Port labels on our patch panel are cards of 121.5 x 12.7 x 0.4 mm. They need something that holds them on the front, readable, and comes off by hand but not by a casual tug. Work from the centre of the label field and the front face of the steel sheet. The sheet is 1.9 mm thick and has a slot on each side from x 59.8 to 63.4, 4.4 mm high. The plastic floor right behind it has slots from 60.8 to 63.4, of the same height. A rib behind the floor ends at x ±60.8, and its rear edge lies 7.5 mm behind the sheet's face; you may catch on that. Behind the rib's ends there is room up to 11 mm from the sheet's face. Screw heads begin at x ±64.6, and there is 9.5 mm free above and below the centre. Indoor use, up to 60 °C. Moulds open and shut only. Volume is 120,000 a year.

Clear PC lets the card be read through the part and is tough enough for snap arms. The holder is a moulded tray, 127 x 14.9 mm, with a 1.3 mm pane. Rims 1 mm wide along its long edges leave 0.5 mm behind the pane for the 0.4 mm card, and the two arms stop the card endwise.

The arms pass through sheet and floor, and their barbs face inward over the ends of the rib. That direction matters: a tug at the middle bows the pane forwards and swings the barbs further in. The catches slope by 0.6 mm, so they draw the tray home and slide off when one end is lifted. A bevel of 0.6 mm behind each end admits a fingernail.

A window of 1.6 x 4 mm in the pane under each barb lets a plain two-part mould form the catch.

The model, in CadQuery:

```python
"""Label holder. z = 0 lies 5 mm in front of the steel sheet's front face, and +z points back through the sheet."""

from math import radians, tan
import cadquery as cq

FACE = 5  # z of the steel sheet's front face
DRAFT = 0.5
PLAY = 0.2
ARM_TAPER = 2.5
HOOK_H = 2
CARD = (121.5, 12.7, 1)
CARD_T = 0.4
HOLDER_L, HOLDER_T, RIM, NAIL_BEVEL = 127, 1.8, 1, 0.6
HOLDER_W, PANE_Z = CARD[1] + PLAY + 2 * RIM, FACE - CARD_T - PLAY / 2
CLIP_X = 61
CLIP_W = 2.8
CLIP_T = 1.3
CLIP_BARB = 1
CLIP_RAMP = 0.6
CLIP_WINDOW = (1.6, 4)
TIE_TOP = 12.5  # z of the rib's rear edge
CLIP_Z = TIE_TOP - 0.15  # the catches bear on the rib's ends


def snap_arm(root, hook, width, thickness, barb, ramp=0):
    """A leaning, tapered arm from z = root to z = hook, whose bevelled barb points to -y; its catch rises by ramp."""
    slope, top = tan(radians(DRAFT)), hook + ramp + HOOK_H
    taper = tan(radians(ARM_TAPER))
    foot, tip = width / 2 + (hook - root) * taper, width / 2 + (hook - top) * taper
    side = (
        cq.Workplane("YZ")
        .polyline([(0, root), (thickness, root), (thickness - (top - root) * slope, top), (thickness / 4, top),
                   (-barb, hook + ramp + HOOK_H / 5), (-barb, hook + ramp), ((root - hook) * slope, hook)])
        .close()
        .extrude(2 * foot, both=True)
    )
    front = (
        cq.Workplane("XZ")
        .polyline([(-foot, root), (foot, root), (tip, top), (-tip, top)])
        .close()
        .extrude(2 * (thickness + barb), both=True)
    )
    return side.intersect(front)


# A clear tray over the label card. Its clips stop it endwise in the plastic floor, and their barbs face inward, so a pull at its middle
# tightens them; their sloping catches draw it home, and let go when a nail lifts one end
clip = (
    snap_arm(PANE_Z, CLIP_Z, CLIP_W, CLIP_T, CLIP_BARB, CLIP_RAMP)
    .rotate((0, 0, 0), (0, 0, 1), -90)
    .translate((CLIP_X, 0, 0))
)
holder = (
    cq.Workplane("XY", origin=(0, 0, FACE - HOLDER_T))
    .rect(HOLDER_L, HOLDER_W)
    .extrude(HOLDER_T)
    .cut(cq.Workplane("XY", origin=(0, 0, PANE_Z)).rect(HOLDER_L, HOLDER_W - 2 * RIM).extrude(HOLDER_T))
    .edges("|Y")
    .edges(">>Z[1]")
    .chamfer(NAIL_BEVEL)
)
# a window under each barb
window_x = CLIP_X - CLIP_WINDOW[0] / 2
windows = cq.Workplane("XY").pushPoints([(-window_x, 0), (window_x, 0)]).rect(*CLIP_WINDOW).extrude(PANE_Z)
holder = holder.cut(windows).union(clip).union(clip.rotate((0, 0, 0), (0, 0, 1), 180))

result = holder
```
